A 1.35 kg battery slides forward into the nose of a small aircraft. Just ahead of the hatch opening, at x 934 (forward from the propeller), a frame must guide it, stiffen the shell and anchor its strap. y is from the centre plane, z up from the thrust line.

- Shell outside at this station: 135 mm wide, z −66.6 to 76.5; wall 1.0 to 1.3 mm.
- Battery: 66 × 66 mm, corners 11 mm, underside z −29.
- It rides on two 3 mm rails at y ±19, above a tray 78 mm wide, z −41 to −38.
- A launch-hook block, 16 mm wide, fills the space between belly and tray.
- Longeron tubes, 4 mm, at y ±46, z 4.
- The hatch's tongue, 17 mm wide, passes at the top, down to z 69.
- Above the tongue a seam strip, 19 mm wide and 1 mm thick, lines the shell; its underside is 2.4 mm below the shell's outside.
- Strap 20 × 1.2 mm, centred at z −9, pulling aft with 45 N at launch. Other battery loads: 53 N.
- Cooling air must pass. 150 a year.

A flat ring with many openings suits laser-cut plywood. It is light, bonds well to ABS and needs no tool. I take 3 mm.

The battery window is 66.8 mm square, 0.4 mm clear all round, so the pack slides but can't lift or sway. Below it the cut-out steps round rails and tray, which lets the hoop slide over them from the front. Under the tray it stays open for 62 mm, because the launch-hook block stands there. What remains is an arch with two feet.

A slot of 23 × 3 mm at y ±39 takes each strap end. The strap's stop bears on the hoop's front face, so the 45 N launch load presses it on, 22 N a side. There are 4.1 mm of wood between slot and battery window.

Five windows save weight and pass cooling air. A notch 19 mm wide at the top, with its floor 9 mm below the shell's outside at z 67.6, clears the hatch's tongue. A shallow step at its mouth, 20 mm wide, clears the seam strip.

The model, in build123d:

```python
"""Rear hoop. An arch over tray and battery at the opening's front edge; the battery's strap is anchored in its two slots.
Drawn flat: its x is the aircraft's y, its y the aircraft's z, and its z runs forward from the rear face at the aircraft's x 934."""

import math
from build123d import *

BOND = 0.2  # adhesive line on the inside of formed skins
FIT = 0.1  # adhesive line at printed and laser-cut faces
HANDS = (1, -1)  # left, right
HULL = [(53, 24.5, -24, 25, 2.0), (82, 30, -42, 36, 2.2), (130, 38, -63, 42, 2.5), (200, 45, -72, 46, 2.6), (300, 52, -73, 51, 2.6), (450, 61, -73, 62, 2.6), (600, 68, -72, 72, 2.6),
        (750, 70, -71, 77, 2.6), (860, 70, -69, 78, 2.6), (950, 67, -66, 76, 2.5), (1010, 60, -60, 70, 2.4), (1055, 48, -48, 57, 2.2), (1082, 34, -32, 40, 2.1), (1096, 21, -18, 24, 2.0)]
HULL_DRAFT = 2  # each half leans in from the seam
SHELL_WALL, SEAM_WALL, CORNER_WALL = 1.12, 1.3, 1.0
WALLS = [(0, SHELL_WALL), (12, SEAM_WALL), (45, CORNER_WALL), (90, SHELL_WALL), (145, CORNER_WALL), (172, SEAM_WALL), (180, SHELL_WALL)]  # turn round the section, wall
LINING = 1.44  # depth under the outside at which seam strips begin; the hoop itself begins at SHELL_WALL + BOND
STRIP, STRIP_SPREAD = 1.0, 8  # seam strips: thickness, degrees to each side of the seam
PLY = 3
REAR_HOOP_X = 934
FLOOR_Z = -38
FLOOR_HALF = 39
TAB_Y = 20
TAB = 14
LONGERON_D = 4
LONGERON_Y = 46
UPPER_LONGERON_Z = 4
BATTERY_SIZE, BATTERY_R, BATTERY_Z, BATTERY_PLAY = (146, 66, 66), 11, -29, 0.4
RAIL_Y = 19
STRAP_Y = 39
STRAP_Z = -9
STRAP_W = 20
CUT = Mode.SUBTRACT


def smooth(rows, x):
    """The row at x, on curves that pass through the given rows without overshoot and run on straight past the ends."""
    rates = [[(v - u) / (b[0] - a[0]) for u, v in zip(a, b)] for a, b in zip(rows, rows[1:])]
    slopes = [rates[0], *([2 * p * q / (p + q) if p * q > 0 else 0 for p, q in zip(a, b)] for a, b in zip(rates, rates[1:])), rates[-1]]
    if not rows[0][0] < x < rows[-1][0]:
        k = 0 if x <= rows[0][0] else -1
        return [value + slope * (x - rows[k][0]) for value, slope in zip(rows[k], slopes[k])][1:]
    k = max(i for i, row in enumerate(rows) if row[0] <= x)
    h = rows[k + 1][0] - rows[k][0]
    t = (x - rows[k][0]) / h
    return [(1 + 2 * t) * (1 - t) ** 2 * a + t * (1 - t) ** 2 * h * p + t * t * (3 - 2 * t) * b + t * t * (t - 1) * h * q for a, b, p, q in zip(rows[k], rows[k + 1], slopes[k], slopes[k + 1])][1:]


def steps(start, end, count):
    return [start + (end - start) * k / count for k in range(count + 1)]


def curve(points):
    return Edge.make_spline(points, parameters=list(range(len(points))))


def strip(outer, inner):
    """The closed outline between two curves that run the same way."""
    return Wire([curve(outer), Edge.make_line(outer[-1], inner[-1]), curve(inner[::-1]), Edge.make_line(inner[0], outer[0])])


def hull_skin(x, turn):
    half, keel, spine, n = smooth(HULL, x)
    across, up = math.sin(math.radians(turn)), -math.cos(math.radians(turn))
    reach = (abs(across) ** n + abs(up) ** n) ** (-1 / n)
    y = half * reach * across
    return Vector(x, y, (spine + keel) / 2 + ((spine - keel) / 2 - abs(y) * math.tan(math.radians(HULL_DRAFT))) * reach * up)


def hull_normal(x, turn):
    return (hull_skin(x, turn + 0.05) - hull_skin(x, turn - 0.05)).cross(hull_skin(x + 0.1, turn) - hull_skin(x - 0.1, turn)).normalized()


def hull_point(x, turn, depth=0.0):
    """The point of section x that lies depth under the outside. turn: 0 at the keel, 90 at the left flank, 180 at the spine, negative on the right."""
    n = hull_normal(x, turn)
    return hull_skin(x, turn) - Vector(0, n.Y, n.Z) * (depth / (n.Y ** 2 + n.Z ** 2))


def hull_flank(x, depth=0.0, inside=False):
    """The left half of section x, depth under the shell's outside or under its inside."""
    return [hull_point(x, turn, depth + inside * smooth(WALLS, turn)[0]) for turn in steps(0, 180, 16)]


def hull_section(x, depth=0.0):
    left = hull_flank(x, depth)
    return Wire([curve(left), curve([Vector(p.X, -p.Y, p.Z) for p in left[::-1]])])


def frame_blank(x, strips=(), longerons=(), floors=(), depth=LINING):
    """The section that fits at x, less the notches of seam strips and the holes of longerons and tabs."""
    tight = x + PLY if x > 800 else x
    flat = lambda wire: Face(Plane.YZ.offset(tight).to_local_coords(wire))
    with BuildSketch() as blank:
        add(flat(hull_section(tight, depth)))
        for turn, spread in strips:
            add(flat(strip(*[[hull_point(tight, t, under) for t in steps(turn - spread - 0.6, turn + spread + 0.6, 6)] for under in (0, LINING + STRIP + FIT)])), mode=CUT)
        for z in longerons:
            with Locations(*[(hand * LONGERON_Y, z) for hand in HANDS]):
                Circle(LONGERON_D / 2 + FIT, mode=CUT)
        for z in floors:
            with Locations(*[(hand * TAB_Y, z - PLY / 2) for hand in HANDS]):
                Rectangle(TAB + 2 * FIT, PLY + 2 * FIT, mode=CUT)
    return blank.sketch


def window(x, y, width, height):
    with Locations((x, y)):
        RectangleRounded(width, height, min(width, height, 24) / 2 - 1, mode=CUT)


def notch(half, z0, z1):
    with Locations((0, (z0 + z1) / 2)):
        Rectangle(2 * half, z1 - z0, mode=CUT)


def battery_window():
    """The battery slides through it on its rails, and can neither lift nor sway."""
    _, wide, high = BATTERY_SIZE
    with Locations((0, BATTERY_Z + high / 2)):
        RectangleRounded(wide + 2 * BATTERY_PLAY, high + 2 * BATTERY_PLAY, BATTERY_R + BATTERY_PLAY, mode=CUT)
    notch(RAIL_Y + PLY / 2 + FIT, FLOOR_Z - FIT, BATTERY_Z)


with BuildPart() as hoop:
    with BuildSketch():
        add(frame_blank(REAR_HOOP_X, [(180, STRIP_SPREAD)], (UPPER_LONGERON_Z,), depth=SHELL_WALL + BOND))
        battery_window()
        notch(FLOOR_HALF + FIT, FLOOR_Z - PLY - FIT, FLOOR_Z + FIT)
        notch(FLOOR_HALF - 8, -80, FLOOR_Z)
        notch(9.5, hull_skin(REAR_HOOP_X, 180).Z - 9, 90)  # the hatch's tongue
        window(0, 53, 50, 16)
        for hand in HANDS:
            window(hand * 48, 25, 16, 26)
            window(hand * 52, -14, 10, 22)
            with Locations((hand * STRAP_Y, STRAP_Z)):
                SlotOverall(STRAP_W + 3, PLY, 90, mode=CUT)
    extrude(amount=PLY)

result = hoop.part
```
